Each of a rover's six wheels is steered about an upright axis. This part joins the wheel's fork, below, to the steering servo, above, and must keep the wheel's loads off the servo. Heights are from the fork's seat.

- The fork has a round socket, 30.2 mm across, and four M3 clearance holes on a 22 mm circle, at 45° to the servo's horn, screwed from below.
- Two 6802 bearings (15 × 24 × 5) in a fixed housing span 5.5 to 17.5 mm. The housing's underside is at 5.5.
- The servo's horn is a flat arm, 13 × 8.4 mm, its corners rounded to 2 mm, underside at 14.8. Its screw head hangs 1.5 mm lower and is 5.4 across. Nothing may rise above 20.5 mm except the horn.

The servo stalls at 1 N·m and swings 90° each way. The wheel pushes up with 65 N, 8 mm off the axis, when the rover stands. In a bump it pushes up with 41 N and sideways with 33 N at the floor, 140 mm below the seat. The wheel must not drop out when the rover is lifted.

Six a year.

All the wheel's load crosses a 15 mm journal, and the bearings need a true fit, so I turn it from 6061-T6. The bump bends it with about 5 N·m at the lower bearing. A solid 15 mm section has 331 mm³, so that is 15 MPa.

A flange of 30 × 4.5 mm fills the fork's socket and has four M3 threads. Above it, a 17 mm step, 1 mm high, touches only the lower inner ring and keeps the flange off the housing. The journal is 15.01 mm for a light press. A circlip groove, 0.2 mm above the upper bearing, holds the wheel up when the rover is lifted. The 1 mm circlip has another 0.1 mm in its groove, so the end play is 0.3 mm.

The top has a slot 8.5 mm wide and 6 mm deep. The horn drops in with 0.1 mm of play and 0.8 mm under it, so it passes on torque and no thrust. A 6.5 mm well, 8 mm deep, clears its screw. The slot ends above the lower bearing, where the section must stay solid.

The model, in build123d:

```python
"""Kingpin."""

import math
from build123d import *

FLANGE_D, FLANGE_PCD, STEP_D, STEP = 30, 22, 17, 1  # the flange, its holes' circle, and the step for the lower inner ring
KING_D = 15.01
KING_FLANGE, KING_SPAN, KING_PLAY, KING_L = 4.5, 12, 0.2, 20  # span over both bearings, and the gap from there to the circlip's groove
KING_SLOT_W, KING_SLOT, KING_WELL_D, KING_WELL = 8.5, 6, 6.5, 8  # for the horn and its screw, with 0.8 to spare under the horn and 1.3 under the screw
KING_SEAT = KING_FLANGE + STEP
KING_GROOVE = KING_SEAT + KING_SPAN + KING_PLAY
CLIP_D = 14.3
CLIP_GROOVE = 1.1
UP = (0, 0, 1)
DOWN = (0, 0, -1)
CUT = Mode.SUBTRACT
STANDING = (Align.CENTER, Align.CENTER, Align.MIN)


def frame(at, way=UP, x=None):
    return Plane(at, x_dir=x, z_dir=way).location


def polar(r, angle):
    return r * math.cos(math.radians(angle)), r * math.sin(math.radians(angle))


def block(x, y, z, mode=Mode.ADD):
    with Locations((sum(x) / 2, sum(y) / 2, sum(z) / 2)):
        Box(abs(x[1] - x[0]), abs(y[1] - y[0]), abs(z[1] - z[0]), mode=mode)


def rod(d, length, at=(0, 0, 0), way=UP, mode=Mode.ADD):
    with Locations(frame(at, way)):
        Cylinder(d / 2, length, align=STANDING, mode=mode)


def bore(d, depth, at=(0, 0, 0), way=DOWN, lead=0):
    """A flat-bottomed hole from at, with a lead-in chamfer or countersink of that size."""
    rod(d, depth, at, way, CUT)
    if lead:
        with Locations(frame(at, way)):
            Cone(d / 2 + lead, d / 2, lead, align=STANDING, mode=CUT)


FLANGE_HOLES = [polar(FLANGE_PCD / 2, a) for a in (45, 135, 225, 315)]


def kingpin_blank(length):
    """A flange on z = 0, a step that bears on the lower inner ring, the journal for two 6802 bearings, and the circlip's groove."""
    with BuildPart() as pin:
        rod(FLANGE_D, KING_FLANGE)
        rod(STEP_D, KING_SEAT)
        rod(KING_D, length)
        chamfer(pin.edges().group_by(Axis.Z)[-1], 0.3)
        with BuildSketch(Plane.XY.offset(KING_GROOVE)):
            Circle(STEP_D / 2)
            Circle(CLIP_D / 2, mode=CUT)
        extrude(amount=CLIP_GROOVE, mode=CUT)
    return pin.part


with BuildPart() as pin:
    add(kingpin_blank(KING_L))
    block((-STEP_D, STEP_D), (-KING_SLOT_W / 2, KING_SLOT_W / 2), (KING_L - KING_SLOT, KING_L), CUT)  # takes the servo's horn
    bore(KING_WELL_D, KING_WELL, (0, 0, KING_L))
    for x, y in FLANGE_HOLES:
        bore(3, KING_FLANGE, (x, y, 0), UP)

result = pin.part
```
